Design the shaft that turns a worm gearbox's output into rack travel on a robot's front axle. Heights are from the rack's axis, upward along the shaft.

- Rack: a round bar of 22 with teeth of module 2, 20 degrees, 12.5 wide at the pitch line, which lies 17 from the shaft's axis; travel 56.6 each way.
- Lower ball bearing: 17 x 40 x 12, from -24 to -12.
- Upper ball bearing: 25 x 47 x 12, from 32 to 44. It goes on from the top end.
- Gearbox hollow shaft: bore 25 H7, from 50.5 to 162.5, with a keyway for a key 8 x 7. It slides on from above.
- An angle sensor reads a magnet of 6 mm diameter on the shaft's top end, at 171.
- Torque: 42 N m rated, 100 N m peak, both ways.
- Runs in grease in a closed housing.
- 200 a year.

At 100 N m the teeth carry 100 / 0.017 = 5.9 kN. A pitch radius of 17 at module 2 means 17 teeth. The face is 20, but the round rack bears on only 12.5 of it at the pitch line. Counted on that width alone, root bending is about 5,900 / (12.5 x 2 x 0.303) = 779 MPa, which calls for case-hardened 16MnCr5. Teeth and shaft are one piece.

The body above the teeth is 28.5, just under their root diameter of 29, so the hob runs out freely. It ends in the upper bearing's shoulder.

The upper bearing has to pass the whole gearbox length. That part is 24.98, and only the seat itself is 25.01, so the ring slips down and grips at the end. The lower seat is 17.01.

The key seat is 50 long and 4 deep. Torsion there, on the remaining 21 mm, is 55 MPa. The key presses the shaft with 8 kN on 4 x 42 mm, or 48 MPa. The flat top end at 171 takes the magnet.

The part in build123d (millimetres):

```python
"""Steering pinion. z = 0 at the rack's height. The top bearing slips over the part that takes the gearbox, and grips only on its own seat."""

import math
from build123d import *

TYRE_R = 195
AXLE_Z = TYRE_R
BEAM = 50
SEAT_Z = AXLE_Z + BEAM / 2
BOSS_H = 70
LUG_T = 12
THRUST_H = 10
BOSS_Z = AXLE_Z - BOSS_H / 2
ARM_Z = BOSS_Z - THRUST_H - LUG_T
RACK_FLAT = 7
BALL_W = 14
TIE_Z = ARM_Z + LUG_T + BALL_W / 2
RACK_Z = TIE_Z + BALL_W / 2 + RACK_FLAT
STEER_MODULE, STEER_TEETH = 2, 17
WORM_Z = 51.5
WORM_COVER_Z = 118
WORM_BORE = 25
HOUSING_Z = SEAT_Z + 6  # the gearbox on its top stands clear of the beam
PINION_FOOT_BEARING, PINION_TOP_BEARING = (17, 40, 12), (WORM_BORE, 47, 12)  # 6203 and 6005: bore, outside, width
RACK_DEPTH = HOUSING_Z - RACK_Z
PINION_FOOT = 24
TOP_BEARING_DEPTH = 23
STEER_FACE = 20
PINION_SEAT = (WORM_BORE, 8, 4, RACK_DEPTH + WORM_Z, 50)  # key seat: shaft, width, depth, place, length
BACKLASH = 0.1
CUT = Mode.SUBTRACT


def outline(corners):
    """A face through corners (u, v) or (u, v, radius)."""
    points, ends, edges = [Vector(*c[:2]) for c in corners], [], []
    for k, (corner, p) in enumerate(zip(corners, points)):
        r = corner[2] if len(corner) > 2 else 0
        a, b = (points[k - 1] - p).normalized(), (points[(k + 1) % len(points)] - p).normalized()
        half = math.acos(max(-1, min(1, a.dot(b)))) / 2
        ends.append((p + a * (r / math.tan(half)), p + (a + b).normalized() * (r / math.sin(half) - r), p + b * (r / math.tan(half))) if r else (p, None, p))
    for (start, middle, end), following in zip(ends, ends[1:] + ends[:1]):
        if middle is not None:
            edges.append(Edge.make_three_point_arc(start, middle, end))
        if (following[0] - end).length > 1e-6:
            edges.append(Edge.make_line(end, following[0]))
    face = Face(Wire(edges))
    return face if face.normal_at().Z > 0 else -face


def oblong(w, h, r=0, at=(0, 0)):
    return outline([(at[0] + a * w / 2, at[1] + b * h / 2, r) for a, b in ((1, 1), (-1, 1), (-1, -1), (1, -1))])


def teeth(module, count, backlash=BACKLASH):
    """An involute gear's section, 20 degrees, with a tooth on +x."""
    pitch, angle = module * count / 2, math.radians(20)
    base, tip, root = pitch * math.cos(angle), pitch + module, pitch - 1.25 * module
    involute = lambda r: math.tan(a := math.acos(min(base / r, 1))) - a
    half = lambda r: (math.pi * module / 2 - backlash) / (2 * pitch) + involute(pitch) - involute(r)
    at = lambda r, a: Vector(r * math.cos(a), r * math.sin(a))
    low, edges = max(base, root), []
    flank = (low, (low + 2 * tip) / 3 - module / 2, tip)
    for k in range(count):
        a, step = math.tau * k / count, math.tau / count
        for s in (-1, 1):
            edges.append(Edge.make_three_point_arc(*(at(r, a + s * half(r)) for r in flank)))
            if root < base:
                edges.append(Edge.make_line(at(root, a + s * half(low)), at(low, a + s * half(low))))
        edges.append(Edge.make_three_point_arc(at(tip, a - half(tip)), at(tip, a), at(tip, a + half(tip))))
        edges.append(Edge.make_three_point_arc(at(root, a + half(low)), at(root, a + step / 2), at(root, a + step - half(low))))
    face = Face(Wire(edges))
    return face if face.normal_at().Z > 0 else -face


def prism(faces, axis, a, b, mode=Mode.ADD):
    """Extrudes faces from a to b along an axis; they are drawn in y, z for X, in x, z for Y and in x, y for Z."""
    plane, way = {"X": (Plane.YZ.offset(a), (1, 0, 0)), "Y": (Plane.XZ.offset(-a), (0, 1, 0)), "Z": (Plane.XY.offset(a), (0, 0, 1))}[axis]
    faces = faces if isinstance(faces, list) else [faces]
    add([Solid.extrude(face.moved(plane.location), Vector(way) * (b - a)) for face in faces], mode=mode)


def spun(profile, mode=Mode.ADD):
    """Revolves a profile of (radius, z) about z."""
    revolve(outline(profile).moved(Plane.XZ.location), Axis.Z, mode=mode)


def keyseat(d, w, depth, z, length):
    """A DIN 6885 seat on the +x side of a shaft."""
    prism(oblong(w, length, w / 2, (0, z)), "X", d / 2 - depth, d, CUT)


foot, seat, shaft = PINION_FOOT_BEARING[0] / 2 + 0.005, PINION_TOP_BEARING[0] / 2 + 0.005, WORM_BORE / 2 - 0.01
collar, shoulder, tip = PINION_FOOT_BEARING[2] - PINION_FOOT, RACK_DEPTH - TOP_BEARING_DEPTH, RACK_DEPTH + WORM_COVER_Z - 2
step = shoulder + PINION_TOP_BEARING[2] + 1
with BuildPart() as pinion:
    spun([(0, -PINION_FOOT), (foot - 0.5, -PINION_FOOT), (foot, 0.5 - PINION_FOOT), (foot, collar), (11, collar), (11, -STEER_FACE / 2), (14.25, -STEER_FACE / 2), (14.25, shoulder),
          (seat, shoulder), (seat, step), (shaft, step + 0.5), (shaft, tip - 0.5), (shaft - 0.5, tip), (0, tip)])
    prism(teeth(STEER_MODULE, STEER_TEETH), "Z", -STEER_FACE / 2, STEER_FACE / 2)
    keyseat(*PINION_SEAT)

result = pinion.part
```
